- Part of the arm that carries a camera head below a rope trolley. The arm's upright is an open channel 16 mm deep, and pan torque of up to 8 N m twists it. This part must close it and stiffen it against that.
- Datum: the roll axis at the upright's foot, y up.
- The upright tapers from 37 mm half width at y = 0 to a round top of 28 mm radius centred at y = 255. Its walls are 4 mm thick.
- It has eleven M4 threads: pairs every 45 mm from y = 62 to 242, 6 mm in from the edges, and one at y = 277.
- A round motor housing, 98 mm in diameter, sits on the roll axis on the same face.
- A 4 mm cable and a 3 mm cord run down inside and leave backward at y = 72, 10 mm apart. The cable bends no tighter than 13 mm.
- Rain. 40 a year.

A flat lid would close the channel, but the cable couldn't turn in it, and the closed section would be shallow. So the cover is a shell 25 mm deep, milled from aluminium 6061-T6. With the upright it makes a box 41 mm deep, and the enclosed area is what resists twist.

Its outline follows the upright from y = 50 upward, which keeps it 1 mm above the motor housing's rim. Side walls are 4 mm, in line with those of the upright, and the back is 3 mm. The 22 mm of free depth lets the cable turn out at its 13 mm radius.

Twist puts shear into the seam, so all eleven screws are used. Each stands in a boss of 6 mm radius. The heads sink 17 mm, which leaves 8 mm of metal under them and keeps the screws short. Two 5.5 mm holes at y = 72 let cable and cord out through grommets. The back edge is rounded by 8 mm, which thins the wall to 1.6 mm in that corner.

The seam has no gasket, which would give under that shear, so some rain seeps in. Without a drain it would stand on the lower wall at y = 54, since the grommets' holes begin 15 mm higher. So a 5 mm drain hole leads down through that wall, at x = 0 and 11 mm from the open face. In front of its rim the motor housing is only 91 mm across, which leaves 4.5 mm under the hole for the water to run off.

CAD program (build123d, mm):

```python
"""Column cover. Closes the column to a box."""

import math
from collections import namedtuple
from build123d import *

Drive = namedtuple("Drive", "name stator stack air axle bearing bore screw output_pcd mount_pcd nose dome outlets")
LARGE = Drive("Large", stator=85, stack=26, air=53, axle=35, bearing=47, bore=16, screw=4, output_pcd=25.5, mount_pcd=66, nose=10, dome=84, outlets=(5, -5))
OUTLET_D = 5.5
COLUMN_COVER = 25
COLUMN_TOP, COLUMN_TOP_R, COLUMN_WAIST, COLUMN_FOOT_R = 255, 28, 37, 49
COLUMN_WALL, COLUMN_BOSS, COLUMN_EDGE, COLUMN_OUTLET = 4, 6, 8, 72
COLUMN_COVER_SCREWS = [(side * (COLUMN_WAIST - COLUMN_BOSS - (COLUMN_WAIST - COLUMN_TOP_R) * y / COLUMN_TOP), y) for side in (-1, 1) for y in range(62, 243, 45)]
COLUMN_COVER_SCREWS += [(0, COLUMN_TOP + COLUMN_TOP_R - COLUMN_BOSS)]
CLEAR = {2.5: 2.9, 3: 3.4, 4: 4.5, 5: 5.5, 6: 6.6}
X, Y, Z = Vector(1, 0, 0), Vector(0, 1, 0), Vector(0, 0, 1)


def at(x, y, z, axis=Z, across=None):
    """A place whose z points along axis."""
    return Location(Plane((x, y, z), across or (Y if abs(axis.X) > 0.9 else X), axis))


def on(points, z, axis=Z):
    return [at(x, y, z, axis) for x, y in points]


def profile(*corners):
    """Half section of a round piece, from corners (diameter, z) or (diameter, z, chamfer)."""
    spots, points = [Vector(c[0] / 2, 0, c[1]) for c in corners], []
    for k, corner in enumerate(corners):
        beside = spots[k - 1], spots[(k + 1) % len(spots)]
        points += [spots[k] + (p - spots[k]).normalized() * corner[2] for p in beside] if len(corner) > 2 else [spots[k]]
    return Face(Wire.make_polygon(points))


def sink(places, *corners):
    """Cuts a round hollow below each place; corners are (diameter, depth), from the mouth down."""
    section = profile((0, 0), *[(d, -depth) for d, depth in corners], (0, -corners[-1][1]))
    with Locations(*places):
        add(Solid.revolve(section, 360, Axis.Z), mode=Mode.SUBTRACT)


def drill(places, d, depth, lead=0):
    sink(places, *([(d + 2 * lead, 0), (d, lead)] if lead else [(d, 0)]), (d, depth))


def lobes(a, ra, b, rb):
    """Outline round two circles and their common tangents."""
    way = math.atan2(b[1] - a[1], b[0] - a[0])
    spread = math.acos((ra - rb) / math.dist(a, b))
    touch = lambda c, r, side: (c[0] + r * math.cos(way + side * spread), c[1] + r * math.sin(way + side * spread))
    with BuildSketch() as outline:
        with BuildLine():
            Line(touch(a, ra, -1), touch(b, rb, -1))
            ThreePointArc(touch(b, rb, -1), touch(b, rb, 0), touch(b, rb, 1))
            Line(touch(b, rb, 1), touch(a, ra, 1))
            ThreePointArc(touch(a, ra, 1), touch(a, -ra, 0), touch(a, ra, -1))
        make_face()
    return outline.sketch


def rim(part, end=-1, axis=Axis.Z):
    """The outer edges of the top (or, with end 0, the bottom) face."""
    return part.faces().sort_by(axis)[end].outer_wire().edges()


def column_outline():
    return lobes((0, 0), COLUMN_WAIST, (0, COLUMN_TOP), COLUMN_TOP_R)


def column_cover_outline():
    with BuildSketch() as outline:
        add(column_outline())
        Rectangle(2 * COLUMN_FOOT_R, 2 * COLUMN_FOOT_R + 2, mode=Mode.SUBTRACT)
        fillet(outline.vertices().group_by(Axis.Y)[0], COLUMN_EDGE + 2)
    return outline.sketch


def column_room(z, top):
    """The hollow that column and cover share, with a boss at each screw."""
    with BuildSketch(Plane.XY.offset(z)) as room:
        add(column_cover_outline())
        offset(amount=-COLUMN_WALL)
        Rectangle(2 * COLUMN_FOOT_R, 2 * top, mode=Mode.INTERSECT)
        offset(amount=-7)
        with Locations(*COLUMN_COVER_SCREWS):
            Circle(COLUMN_BOSS + 7, mode=Mode.SUBTRACT)
        offset(amount=7)
    return room.sketch


with BuildPart() as part:
    extrude(column_cover_outline(), COLUMN_COVER, dir=Z)
    fillet(rim(part), COLUMN_EDGE)
    extrude(column_room(0, COLUMN_TOP + COLUMN_TOP_R), COLUMN_COVER - 3, dir=Z, mode=Mode.SUBTRACT)
    sink(on(COLUMN_COVER_SCREWS, COLUMN_COVER), (8, 0), (8, COLUMN_COVER - 8), (CLEAR[4], COLUMN_COVER - 8), (CLEAR[4], COLUMN_COVER))
    drill([at(x, COLUMN_OUTLET, COLUMN_COVER) for x in LARGE.outlets], OUTLET_D, 3, 0.5)
    drill([at(0, COLUMN_FOOT_R + 1, (COLUMN_COVER - 3) / 2, -Y)], 5, COLUMN_WALL + 1)  # drain through the lower wall

result = part.part
```
